- Carries a toy quadcopter's propeller at the top and its gear wheel at the foot.
- Datum: lower face of the lower bush, heights upward.
- Two oil-soaked bronze bushes, 2 mm bore and 2 mm long, start at 0 and 16.6 mm.
- Gear hub below: plastic, bore 1.86 mm, from -0.2 to -4.0 mm.
- Propeller sleeve above: plastic, bore 1.75 mm, from 18.8 to 27.6 mm.
- The gear goes on first; the shaft then passes up through both bushes, and the sleeve is pressed on last.
- Up to 4,950 rpm, 6.3 mN·m, 0.55 N of lift, 0.65 N sideways from the teeth.
- Indoor and dry outdoor use, no relubrication.
- 400,000 a year.

Strength is no issue: 6.3 N·mm in a 1.85 mm round gives about 5 MPa of shear. Wear in the bushes and grip in two plastic hubs decide the shape.

I use 420 stainless steel, which hardens. At 400,000 a year the blanks are headed from wire and knurled, then hardened and ground where they run. The running part is 1.96 mm across, which leaves 0.04 mm in the bushes.

Both ends need a knurl to carry torque into plastic. The upper one has to pass through the bushes, so from 18.8 mm up the stem drops to 1.85 mm and its knurl stands only 1.95 mm across. The foot never passes a bush and keeps the full diameter. The shaft is 31 mm long and fills the gear's bore. It stops 0.6 mm short of the sleeve's shoulder. Chamfers of 0.3 mm start both presses.

CAD program (FreeCAD, mm):

```python
"""Rotor shaft. Hardened; knurled at the foot for the gear, and on the thinner stem for the sleeve

The solid's z = 0 is the shaft's foot, 4 mm below the lower face of the lower bush.
TUBE_TOP, SLEEVE_Z and SHAFT_Z are heights from a plane 3.6 mm above that face. The knurls are not drawn.
"""

import FreeCAD as App
import Part
from FreeCAD import Vector

TUBE_TOP = 15
SHAFT_D = 1.96
SHAFT_Z = -7.6
SHAFT_L = 31
STEM_D = 1.85  # the upper end, whose knurl stands 1.95 across and so passes the bushes
END_PLAY = 0.2
LEAD_IN = 0.3
SLEEVE_Z = TUBE_TOP + END_PLAY

step = SLEEVE_Z - SHAFT_Z
shaft = Part.makeCylinder(SHAFT_D / 2, step)
stem = Part.makeCylinder(STEM_D / 2, SHAFT_L - step, Vector(0, 0, step))
shaft = shaft.fuse(stem).removeSplitter()
rims = [e for e in shaft.Edges
        if e.CenterOfMass.z < 0.001 or e.CenterOfMass.z > SHAFT_L - 0.001]
shaft = shaft.makeChamfer(LEAD_IN, rims)

result = shaft
Part.show(result)
```
